A vibratory bowl is held on its drive by one bolt in the centre, and this hub passes the bolt's pull on to the bowl's 3 mm floor, which has a 90 mm hole in its middle. A sheet cone lies over the hub, with a flat centre 132 mm across whose underside is 20 mm above the floor; the same hub should serve a large bowl with an M16 bolt pulled to 40 kN and a small one with M12. Friction under the floor, at a coefficient of 0.15, must carry 200 N·m of twist that alternates at 60 Hz, and the hub is welded to stainless sheet; 24 a year.

Friction carries the twist, so the pull has to land far from the centre. A disc of 120 mm diameter presses on the floor in a ring from 90 to 120 mm. With a mean radius of 52.5 mm it holds 40,000 x 0.15 x 0.0525 = 315 N·m, against the 200 needed. It still lies wholly under the cone's 132 mm flat.

The 20 mm thickness fills the height between floor and cone, and bridges the hole in the floor without dishing. The 17.5 mm hole clears the M16 bolt, but it is too wide for the M12. The bearing face of that bolt's head is only about 17 mm across, so it stands wholly over the hole, and a 2.5 mm washer and the cone's 1.5 mm sheet alone would carry the pull out to the hub. They would dish into the hole and the bolt would slacken. A 13.5 mm hole would hold the M12's head up but wouldn't let the M16 through. The small bowl's designer is therefore asked for a hardened washer 35 mm across and 5 mm thick, with a 13 mm hole, between the thin washer and the cone: it bridges the hub's hole and has almost 9 mm of the hub under it all round. The M12 bolt is to be 5 mm longer, 45 mm instead of 40, so that it keeps its 13 mm of grip in the thread. The hub itself stays the same for both, but until the small bowl has that washer and bolt, it serves only the large one.

It is 304, like the sheet that it is welded to, laser-cut from plate and drilled.

The model, in build123d:

```python
"""Bowl hub."""

from build123d import *

CUT = Mode.SUBTRACT
HERE = Location()
CLEAR = {3: 3.4, 4: 4.5, 5: 5.5, 6: 6.6, 8: 9, 10: 11, 12: 13.5, 16: 17.5}


def mid(span):
    return (span[0] + span[1]) / 2


def barrel(d, z, places=(HERE,), mode=Mode.ADD):
    with Locations(*[place * Pos(0, 0, mid(z)) for place in places]):
        Cylinder(d / 2, z[1] - z[0], mode=mode)


def drill(places, d, depth):
    barrel(d, (-depth, 0), places, CUT)


HUB_D = 120
HUB_H = 20

with BuildPart() as part:
    barrel(HUB_D, (0, HUB_H))
    drill([Pos(0, 0, HUB_H)], CLEAR[16], HUB_H)  # for the M16; under an M12's head a washer 35 x 5 bridges it

result = part.part
```
